Each side brush of a robot vacuum has a small gear drive standing on the robot's floor plate. This is its lower housing; the motor sits on a cover above. Datum: the output axis on the plate's upper face.

- The plate is 3 thick, with a hole of 11.8 on the axis.
- Output shaft: nylon, 7 in diameter, down to the brush at -3.5. Its wheel is 21.7 across and starts at +2.3.
- Two double gears, also 21.7 across, on steel pins of 2 at (6.75, 11.7) and (-6.75, 11.7). They start at +5.7 and +2.3, and their pins must be held here.
- Cover face: +13.2.
- Screw bosses for 2.9 screws end at +10.2, at (±14.8, -8) and (0, 28.4).
- 140 rpm; 0.17 N m in a jam. Hair and damp come from below.
- One design for left and right: 100,000 a year.

The case has to be housing and bearing at once. In acetal its own neck can carry the nylon shaft, without a separate bush. The neck is bored 7.2 and is about 5.4 long. A jam's tooth force of 170 / 10.5 = 16 N then gives some 0.4 MPa on average.

The neck reaches down through the plate to -3.2, just 0.3 above the brush. That locates the case in its hole and leaves hair only a narrow gap.

The outline is three lobes of radius 13.4 drawn tight round the gears. With walls of 2 mm, that leaves about 0.5 beyond the teeth. Each pin is pressed into a boss with a hole of 1.94, down to a shoulder. The bosses differ in height, so that each also carries its gear at the right level.

Three ears stand on the screw bosses, and the same screws can clamp the cover. Everything draws straight from the rim, so the mould needs no slides.

CAD program (FreeCAD, mm):

```python
"""Side case."""

import math
import FreeCAD as App
import Part
from FreeCAD import Vector

DRAFT = 0.6  # degrees, on the outline, the pocket and the neck's outside; ears, pin bosses and holes are straight
CLEAR = 3.2
LEAD_IN = 0.4
FLOOR = 15
FINE = 0.5
PINION_TEETH = 12
GEAR_TEETH = 42
GEAR_W = 3
FINE_PINION_W = 3.7
PIN_HOLE = 1.94
PIN_BOSS = 4.4
PIN_SHOULDER = 0.6
FINE_CENTRES = FINE * (PINION_TEETH + GEAR_TEETH) / 2
CASE_WALL, GEAR_PLAY = 2, 0.3
FIRST_LEVEL = CASE_WALL + GEAR_PLAY
SIDE_INSIDE = 13.2
SIDE_LOBE_R = 13.4
SIDE_EARS = [(-14.8, -8), (14.8, -8), (0, 28.4)]
SIDE_SHAFT_D = 7
SIDE_HUB_TOP = 11.5


def polar(r, angle, about=(0, 0)):
    return about[0] + r * math.cos(math.radians(angle)), about[1] + r * math.sin(math.radians(angle))


def bearing_to(start, end):
    return math.degrees(math.atan2(end[1] - start[1], end[0] - start[0]))


def lobes(circles, z):
    """The taut outline round circles (centre, radius), given anticlockwise."""
    normals = [bearing_to(a, b) - math.degrees(math.acos((ra - rb) / math.dist(a, b))) for (a, ra), (b, rb) in zip(circles, circles[1:] + circles[:1])]
    edges = []
    for k, (centre, r) in enumerate(circles):
        start, end, (ahead, r_ahead) = normals[k - 1], normals[k], circles[(k + 1) % len(circles)]
        first = Vector(*polar(r, start, centre), z)
        middle = Vector(*polar(r, start + (end - start) % 360 / 2, centre), z)
        last = Vector(*polar(r, end, centre), z)
        edges.append(Part.Arc(first, middle, last).toShape())
        edges.append(Part.LineSegment(last, Vector(*polar(r_ahead, end, ahead), z)).toShape())
    return Part.Wire(edges)


def narrowing(z0, z1, taper=DRAFT):
    return abs(z1 - z0) * math.tan(math.radians(taper))


def pins(places, d, z0, z1):
    return [Part.makeCylinder(d / 2, z1 - z0, Vector(*at, z0)) for at in places]


def lead_ins(places, d, z, way, size=LEAD_IN):
    """Chamfers the mouths of holes that run from z up (way 1) or down (way -1)."""
    return [Part.makeCone(d / 2 + size, d / 2 - size / 4, 1.25 * size, Vector(*at, z), Vector(0, 0, way)) for at in places]


def pin_seats(places, tops):
    """A gear's pin is pressed in at the top of its boss, down to a shoulder."""
    return [solid for at, top in zip(places, tops) for solid in (*pins([at], PIN_HOLE, PIN_SHOULDER, top), *pins([at], PIN_HOLE - 0.7, 0, top), *lead_ins([at], PIN_HOLE, top, -1, 0.3))]


def rod(d, z0, z1):
    return Part.makeCylinder(d / 2, z1 - z0, Vector(0, 0, z0))


SIDE_SHOULDER = SIDE_HUB_TOP - FLOOR
SIDE_FIRST, SIDE_SECOND = polar(FINE_CENTRES, 60), polar(FINE_CENTRES, 120)
SIDE_SECOND_LEVEL = FIRST_LEVEL + FINE_PINION_W + GEAR_W  # top of each gear, which lies pinion down
SIDE_FIRST_LEVEL = SIDE_SECOND_LEVEL + GEAR_W + 0.4
SIDE_EAR_Z = SIDE_INSIDE - 3


def side_plan(inset, z):
    return lobes([(at, SIDE_LOBE_R - inset) for at in ((0, 0), SIDE_FIRST, SIDE_SECOND)], z)


def side_body(inset, z0, z1):
    """The side plan at z0, taken to z1 and narrowing on the way."""
    return Part.makeLoft([side_plan(inset, z0), side_plan(inset + narrowing(z0, z1), z1)], True, True)


def side_ears(z0, z1):
    middle = (0, FINE_CENTRES / math.sqrt(3))
    return [Part.Face(lobes([(ear, 3.4), (polar(-2.5, bearing_to(middle, ear), ear), 4.6)], z0)).extrude(Vector(0, 0, z1 - z0)) for ear in SIDE_EARS]


first_seat = SIDE_FIRST_LEVEL - GEAR_W - FINE_PINION_W - 0.1

neck_r, neck_end = (SIDE_SHAFT_D + 4.6) / 2, SIDE_SHOULDER + 0.3
neck = Part.makeCone(neck_r, neck_r - narrowing(0, neck_end), -neck_end, Vector(0, 0, 0), Vector(0, 0, -1))
case = side_body(0, SIDE_INSIDE, 0).fuse([*side_ears(SIDE_EAR_Z, SIDE_INSIDE), neck]).removeSplitter()
case = case.cut(side_body(CASE_WALL, SIDE_INSIDE, CASE_WALL))
case = case.fuse([rod(SIDE_SHAFT_D + 3, CASE_WALL, FIRST_LEVEL - 0.1), *pins([SIDE_SECOND], PIN_BOSS, CASE_WALL, FIRST_LEVEL - 0.1), *pins([SIDE_FIRST], PIN_BOSS, CASE_WALL, first_seat)]).removeSplitter()
case = case.cut([rod(SIDE_SHAFT_D + 0.2, SIDE_SHOULDER, FIRST_LEVEL), *lead_ins([(0, 0)], SIDE_SHAFT_D + 0.2, FIRST_LEVEL - 0.1, -1, 0.3), *pin_seats([SIDE_FIRST, SIDE_SECOND], [first_seat, FIRST_LEVEL - 0.1]),
                 *pins(SIDE_EARS, CLEAR, SIDE_EAR_Z, SIDE_INSIDE)])

result = case.removeSplitter()
Part.show(result)
```
